An idler gear passes torque between two equal gears in the wrist of a robot. Design the fixed pin it turns on.

The housing's floor is zero. In it is a reamed Ø12 hole, 18 mm deep. The idler has module 2, 28 teeth, a Ø21 bore and a bottom face 4 mm above the floor. Its needle rollers have no inner ring: they run straight on the pin, on Ø15, from 6 to 20 mm. A cover closes the room at 22 mm and gives the pin no support.

The two other gears stand on opposite sides, 56 mm away each. At the peak 20 N m passes through, in both directions, at up to 5,500 rpm. The gears are splashed with oil. The pin must never work loose, since the wrist would have to be opened. 1,500 a year.

Both neighbours push the idler the same way. Each tooth force is 20 / 0.028 = 714 N, so the pin carries 1,430 N, while the radial parts cancel. The needles' middle is 13 mm above the floor, and the pin is held at one end only. At the mouth of the hole a plain Ø12 shank would therefore bend by 1,430 × 13 × 32 / (π × 12³) = 110 MPa.

Needles running on the pin itself need a hard, ground track, while the core should stay tough. That suits 16MnCr5, turned, case hardened to 0.6 mm and ground on shank and track.

The shank is 12.03 mm, a press fit, and 16 mm long, so it does not touch the bottom of the hole. A Ø26 collar seats on the floor, which sets the height and keeps the pin square. It is 3.9 mm thick and so ends 0.1 mm below the idler, as its thrust face. The track ends at 21 mm, 1 mm short of the cover.

If shank and collar met in a plain corner, grinding would leave a radius there, which would ride on the edge of the hole and hold the collar off the floor. The shank therefore has an undercut next to the collar, 2 mm wide and 0.2 mm deep. The undercut's own corner has a radius of 0.2 mm at most, so that it clears that edge too. The hole then grips the shank only from 2 mm below the floor, and on the Ø11.63 that remains the bending stress is 1,430 × 15 × 32 / (π × 11.63³) = 139 MPa.

CAD program (build123d, mm):

```python
"""Idler pin, upright along z. The housing's floor, which is zero in the brief, lies at z = 84 here."""

import math
from typing import NamedTuple
from build123d import *

class Seat(NamedTuple):
    """A round recess, bore or face, milled from `side` between two levels. `free` is the diameter that is already open."""

    name: str
    side: str
    centre: tuple
    d: float
    top: float
    floor: float
    free: float = 0
    lead: float = 0  # lead-in chamfer of a fit
    solid: bool = False  # cut from the solid, not from a cast recess


class Track(NamedTuple):
    """A milled land or slot, `d` wide along a line of points."""

    name: str
    side: str
    points: list
    d: float
    top: float
    floor: float


class Sector(NamedTuple):
    """A part of a round rim, milled to `d` between two angles."""

    name: str
    side: str
    centre: tuple
    d: float
    angles: tuple
    top: float
    floor: float


class Undercut(NamedTuple):
    """A closed groove in a bore, which is `mouth` across."""

    name: str
    side: str
    centre: tuple
    d: float
    top: float
    floor: float
    mouth: float


class Turned(NamedTuple):
    """A round piece along z: (diameter, z where it ends) steps from `start`, and grooves (diameter, from, to)."""

    start: float
    outside: list
    inside: list = []
    grooves: list = []
    edge: float = 0.5
    leads: tuple = ()  # (diameter, z) of the edges over which a seal is pushed
    reliefs: tuple = ()  # grooves in the bore, into which a slotting or threading tool runs out


def outward(side):
    return 1 if side[0] == "+" else -1


def polar(r, angle, centre=(0, 0)):
    return (centre[0] + r * math.cos(math.radians(angle)), centre[1] + r * math.sin(math.radians(angle)))


O = (0, 0)
END_MILL = 20
PRESS = 0.03
SEAL_LEAD = (1.5, 4)  # the cone that leads a seal in, ISO 5597
PITCH = {3: 0.5, 4: 0.7, 5: 0.8, 6: 1, 8: 1.25, 10: 1.5, 12: 1.75, 16: 2, 20: 2.5, 24: 3, 75: 2}
TAP_DRILL = {3: 2.5, 4: 3.3, 5: 4.2, 6: 5, 8: 6.8, 10: 8.5, 12: 10.2, 16: 14, 20: 17.5, 24: 21}
OVAL_FACE = -106
OVAL_FLOOR = -84
NEEDLE = (15, 21, 14)
CROSS_OUT = -OVAL_FLOOR
SIDE_TEETH = (88, 104)
PIN_UNDERCUT = (2, 0.2)  # width and depth, next to the collar; the radius in its corner is 0.2 at most
IDLER_PIN = Turned(CROSS_OUT - 16, [(12 + PRESS, CROSS_OUT), (26, SIDE_TEETH[0] - 0.1), (NEEDLE[0], -OVAL_FACE - 1)],
                   grooves=[(12 + PRESS - 2 * PIN_UNDERCUT[1], CROSS_OUT - PIN_UNDERCUT[0], CROSS_OUT)])
ACROSS = {"X": Plane.YZ, "Y": Plane.XZ, "Z": Plane.XY}
ALONG = {"X": Vector(1, 0, 0), "Y": Vector(0, 1, 0), "Z": Vector(0, 0, 1)}
CUT = Mode.SUBTRACT


def spot(axis, centre, level):
    return ACROSS[axis].from_local_coords(centre) + ALONG[axis] * level


def level_plane(axis, level):
    return Plane(ALONG[axis] * level, ACROSS[axis].x_dir, ACROSS[axis].z_dir)


def outline(points, radius=0):
    with BuildSketch() as sketch:
        clockwise = sum(a[0] * b[1] - a[1] * b[0] for a, b in zip(points, [*points[1:], points[0]])) < 0
        Polygon(*(points[::-1] if clockwise else points), align=None)
        if radius:
            fillet(sketch.vertices(), radius)
    return sketch.sketch


def discs(points, d):
    with BuildSketch() as sketch:
        with Locations(*points):
            Circle(d / 2)
    return sketch.sketch


def band(points, width):
    with BuildSketch() as sketch:
        for a, b in zip(points, points[1:]):
            with Locations(((a[0] + b[0]) / 2, (a[1] + b[1]) / 2)):
                SlotCenterToCenter(math.dist(a, b), width, rotation=math.degrees(math.atan2(b[1] - a[1], b[0] - a[0])))
    return sketch.sketch


def bent_band(centre, radius, angles, width):
    with BuildSketch() as sketch:
        with BuildLine(mode=Mode.PRIVATE) as middle:
            CenterArc(centre, radius, angles[0], angles[1] - angles[0])
        SlotArc(middle.wire(), width)
    return sketch.sketch


def pad(axis, sketch, a, b, mode=Mode.ADD):
    """Extrudes a sketch from level a to level b."""
    return extrude(level_plane(axis, min(a, b)) * sketch, abs(b - a), ALONG[axis], mode=mode)


def bore(axis, points, d, a, b):
    pad(axis, discs(points, d), a, b, CUT)


def spun(axis, points, blend=0, mode=Mode.ADD):
    """Revolves (radius, level) points; `blend` rounds all corners but the first two and the last."""
    with BuildSketch() as sketch:
        add(outline(points))
        if blend:
            fillet([v for v in sketch.vertices() if any(math.dist((v.X, v.Y), p) < 1e-6 for p in points[2:-1])], blend)
    radial = ACROSS[axis].from_local_coords(polar(1, -100))
    return revolve(Plane(O, radial, radial.cross(ALONG[axis])) * sketch.sketch, Axis(O, ALONG[axis]), mode=mode)


def pilot_drill(holes):
    """Diameter and depth of the drilled hole that comes first."""
    if holes.kind == "tap":
        pitch = holes.pitch or PITCH[holes.d]
        return (holes.d - holes.pitch if holes.pitch else TAP_DRILL[holes.d]), holes.depth + (4 if holes.through else 3) * pitch
    if holes.kind == "ream":
        return holes.d - (0.3 if holes.d > 5 else 0.1), holes.depth + 2
    return holes.d, holes.depth + holes.through


def full_depth(holes):
    """How deep the hole has its full diameter."""
    return holes.depth + holes.through * (2 * (holes.pitch or PITCH[holes.d]) if holes.kind == "tap" else 1)


def machine(cuts, place=Location()):
    """Takes seats, lands and holes out of the piece that is being built."""
    seats, holes = [], []
    for cut in cuts:
        axis, out = cut.side[1], outward(cut.side)
        if isinstance(cut, Track):
            seats.append(pad(axis, band(cut.points, cut.d), cut.top + out * 0.5, cut.floor, Mode.PRIVATE))
        elif isinstance(cut, Sector):
            seats.append(pad(axis, bent_band(cut.centre, (cut.d + END_MILL) / 2, cut.angles, END_MILL), cut.top + out * 0.5, cut.floor, Mode.PRIVATE))
        elif isinstance(cut, Undercut):
            seats.append(pad(axis, discs([cut.centre], cut.d), cut.top, cut.floor, Mode.PRIVATE))
        elif isinstance(cut, Seat):
            r, depth = cut.d / 2, abs(cut.top - cut.floor)
            mouth = [(r + cut.lead + 0.5, 0.5), (r, -cut.lead)] if cut.lead else [(r, 0.5)]
            seat = spun(axis, [(r, out * z) for r, z in [(0, 0.5), *mouth, (r, -depth), (0, -depth)]], mode=Mode.PRIVATE)
            seats.append(Pos(spot(axis, cut.centre, cut.top)) * seat)
        else:
            drill, depth = pilot_drill(cut)
            point = 0 if cut.kind == "flat" else drill / 2 / math.tan(math.radians(59))
            shape = [(0, 0.5), (cut.d / 2, 0.5), (cut.d / 2, -full_depth(cut)), (drill / 2, -full_depth(cut)), (drill / 2, -depth), (0, -depth - point)]
            hole = spun(axis, [(r, out * z) for r, z in dict.fromkeys(shape)], mode=Mode.PRIVATE)
            holes += [Pos(spot(axis, p, cut.top)) * hole for p in cut.points]
    for tools in (seats, holes):
        if tools:
            add([place * tool for tool in tools], mode=CUT)


def contour(start, steps, edge, way, leads=()):
    """(radius, z) along a row of steps, with a chamfer on each edge that stands out, but in a bore only at its ends; way is 1 outside and -1 in a bore."""
    points, z = [], start
    for k, (d, end) in enumerate(steps):
        for level, along, other in ((z, 1, k - 1), (end, -1, k + 1)):
            rise = way * (d - steps[other][0]) / 2 if 0 <= other < len(steps) else 99
            blind = way < 0 and 0 <= other < len(steps)
            if d and rise > 1.5 * edge and not blind:
                deep, long = SEAL_LEAD if (d, level) in leads else (edge, edge)
                points += [(d / 2 - way * deep, level), (d / 2, level + along * long)][::along]
            else:
                points.append((d / 2, level + along * (abs(rise) < 0.05) * (rise < 0)))  # a taper leads onto a press seat
        z = end
    return points


def turn(piece):
    """Revolves a turned piece into the part that is being built."""
    inside = piece.inside or [(0, piece.outside[-1][1])]
    spun("Z", contour(piece.start, piece.outside, piece.edge, 1, piece.leads) + contour(piece.start, inside, min(piece.edge, 1), -1, piece.leads)[::-1])
    for d, a, b in piece.grooves:
        pad("Z", discs([O], d + 12) - discs([O], d), a, b, CUT)
    for d, a, b in piece.reliefs:
        bore("Z", [O], d, a, b)


piece = IDLER_PIN
cuts = ()

with BuildPart() as part:
    turn(piece)
    machine(cuts)

result = part.part
```
